The camera head of a mine robot turns on a spindle. This part is the fixed foot under that spindle, and the head's cable enters through it.

Heights are from the top of the foot's base flange, a plain disc of 182 mm.

- The spindle's flange, 130 mm across, rests at 89 mm. It has six 5.5 mm holes on a 117 mm circle, the first at 30° from the right.
- Below that flange a 105.9 mm spigot reaches down 24 mm. Its O-ring lies within the top 5.4 mm, and the rest is a flameproof joint.
- On the left, a cable boss of 26 mm enters at 34 mm.
- The head weighs about 40 kg, centred 260 mm up, with shocks of 3 g.

Tested at 10 bar, washed with water. 50 a year.

Loads are small here, and the joint at the top is what shapes the part. Shocks give 40 × 3 × 9.81 × 0.26 = 306 N m, or under 5 MPa in a 130 × 118 mm tube. Pressure adds 10 MPa. So the lower wall is 6 mm.

At the top that wall is too thin to hold screws on a 117 mm circle. The bore therefore narrows to 106 mm over the upper 26 mm. This ring takes six M5 threads, 10 mm deep, with 3 mm of metal inside them, and it guides the full 24 mm spigot. At 10 bar each screw carries 8.8/6 = 1.5 kN.

The cable hole is 26.2 mm wide and ends 16 mm below the ring, so the boss's weld stays away from the joint. Even so, welding moves a bore, and the seat is finished only after flange and boss are on. The tube is turned from hollow bar in 304, which needs no paint on its joint faces.

The model, in build123d:

```python
"""Foot tube."""

import math
from functools import cache
from build123d import *

PITCH = {3: 0.5, 4: 0.7, 5: 0.8, 6: 1, 8: 1.25, 10: 1.5, 12: 1.75}
TAP_DRILL = {3: 2.5, 4: 3.3, 5: 4.2, 6: 5, 8: 6.8, 10: 8.5, 12: 10.2}
DRILL_POINT = 140
WELD_PLAY = 0.2
PLATE = 8
HULL_BOTTOM = 165
HULL_H = 139
BOX_H = 160
RIM_T = 11
DECK_T = 11
SHOULDER_Z = HULL_BOTTOM + HULL_H
BOX_Z = SHOULDER_Z + PLATE
RIM_Z = BOX_Z + BOX_H
DECK_Z = RIM_Z + RIM_T
DECK_TOP = DECK_Z + DECK_T
TAP_DEPTH = {"charger": 14, "frame": 10, "panel": 13, "gearbox cap": 16, "guard": 5, "carrier": 10, "axle": 24, "idler": 27, "foot": 10, "sleeve": 11, "ring": 12, "switch": 7,
             "pod flange": 7.5, "sled": 6.5, "post": 10, "lamp": 10, "gland": 15, "filler": 12}
COLUMN_D, COLUMN_BORE = 130, 118
FOOT_T = 10
FOOT_BORE = 106
FOOT_H = 89
FOOT_GLAND_Z = 538
FOOT_BOSS_D = 26
SPINDLE_PCD = 117
SPINDLE_SPIGOT = 24
LOW, HIGH = (Align.CENTER, Align.CENTER, Align.MIN), (Align.CENTER, Align.CENTER, Align.MAX)


def turned(*corners, mode=Mode.ADD):
    """Revolves a half section about Z. A corner is (diameter, z) or (diameter, z, chamfer)."""
    with BuildSketch(Plane.XZ) as section:
        with BuildLine():
            Polyline([(c[0] / 2, c[1]) for c in corners], close=True)
        make_face()
        for d, z, size in (c for c in corners if len(c) == 3):
            chamfer(section.vertices().sort_by_distance((d / 2, z, 0))[0], size)
    revolve(section.sketch, Axis.Z, mode=mode)


def disc(d, z0, z1, mode=Mode.ADD):
    """A cylinder from z0 to z1 at each current place."""
    with Locations((0, 0, min(z0, z1))):
        Cylinder(d / 2, abs(z1 - z0), align=LOW, mode=mode)


def bore(d, z0, z1):
    disc(d, z0, z1, Mode.SUBTRACT)


def tapped(size, depth, pitch=None):
    """A blind tapped hole down from each current place, drilled three pitches deeper."""
    drill, floor = size - pitch if pitch else TAP_DRILL[size], depth + 3 * (pitch or PITCH[size])
    bore(size, 0, -depth)
    bore(drill, 0, -floor)
    with Locations((0, 0, -floor)):
        Cone(0, drill / 2, drill / 2 / math.tan(math.radians(DRILL_POINT / 2)), align=HIGH, mode=Mode.SUBTRACT)


def radial(angle, radius, z):
    """A place on a cylinder about Z, looking outward."""
    return Rot(0, 0, angle) * Pos(radius, 0, z) * Rot(0, 90, 0)


def circle(pcd, count, start=0):
    """Points on a bolt circle."""
    return [tuple(Vector(pcd / 2, 0).rotate(Axis.Z, start + 360 * k / count))[:2] for k in range(count)]


@cache
def make_foot_tube():
    seat = FOOT_H - SPINDLE_SPIGOT - 2
    with BuildPart() as tube:
        turned((COLUMN_BORE, 0), (COLUMN_D, 0), (COLUMN_D, FOOT_H, 0.5), (FOOT_BORE, FOOT_H, 1), (FOOT_BORE, seat), (COLUMN_BORE, seat))
        with Locations([(x, y, FOOT_H) for x, y in circle(SPINDLE_PCD, 6, 30)]):
            tapped(5, TAP_DEPTH["foot"])
        with Locations(radial(180, COLUMN_D / 2, FOOT_GLAND_Z - DECK_TOP - FOOT_T)):
            bore(FOOT_BOSS_D + WELD_PLAY, 0, -20)
    return tube.part


result = make_foot_tube()
```
